Two hinged arms on a drone helicopter's hub drag the swashplate's turning ring round with the rotor. This piece is the lower link of each arm.

- Datum: the hinge axis at the arm's end.
- Hinge: a shoulder screw, 4 mm across, with 5.1 mm between its head and the arm.
- 33 mm below the axis is the centre of a ball on the ring. Its bought rod end takes an M3 stud and reaches up to 16 mm above the ball's centre.
- The stud is 16 long, and half of it sits in the rod end.
- The link swings up to 30 degrees either way.
- It circles at 27.5 mm radius and 1,200 rpm, or 44 g outward. Otherwise it carries only the ring's drag.
- Needed: 400 a year, for outdoor use.

Between the hinge and the top of the rod end there are 33 - 16 = 17 mm, and that is the link's length. It needs an eye at one end and a thread at the other.

I mill it from 6061-T6, 5 mm thick, so that it turns on the shoulder with 0.1 mm of side play. The eye is 8 across with a 4.03 bore. From there the body tapers to 6 x 5 at the foot, which leaves 1 mm of metal at the thinnest place round the M3 thread. That is enough for drag loads, and it keeps the piece light where 44 g acts on it.

The thread is 9 deep for the stud's 8 mm. The drill stops 4.5 mm short of the eye's bore.

CAD program (CadQuery, mm):

```python
"""Follower knuckle. The hinge axis lies on z, and x points up."""

import cadquery as cq

TAP_DRILL = {3: 2.5, 4: 3.3, 5: 4.2, 6: 5}
PITCH = {3: 0.5, 4: 0.7, 5: 0.8, 6: 1}
SWASH_Z = 492
FOLLOWER_Z = 525
LEVER = 5
EYE_REACH = 16


def tapped(plane, at, d, depth):
    """A blind thread, drilled three pitches deeper."""
    thread = cq.Workplane(plane, origin=at).circle(d / 2).extrude(depth)
    drill = (
        cq.Workplane(plane, origin=at)
        .circle(TAP_DRILL[d] / 2)
        .extrude(depth + 3 * PITCH[d])
    )
    return thread.union(drill)


KNUCKLE = FOLLOWER_Z - SWASH_Z - EYE_REACH

knuckle = (
    cq.Workplane("XY")
    .polyline([(0, 4), (-KNUCKLE, 3), (-KNUCKLE, -3), (0, -4)])
    .close()
    .extrude(LEVER / 2, both=True)
    .edges("|Z and <X")
    .fillet(0.5)
    .union(cq.Workplane("XY").circle(4).extrude(LEVER / 2, both=True))
    .cut(cq.Workplane("XY").circle(4.03 / 2).extrude(LEVER, both=True))
    .cut(tapped("YZ", (-KNUCKLE, 0, 0), 3, 9))
)

result = knuckle
```
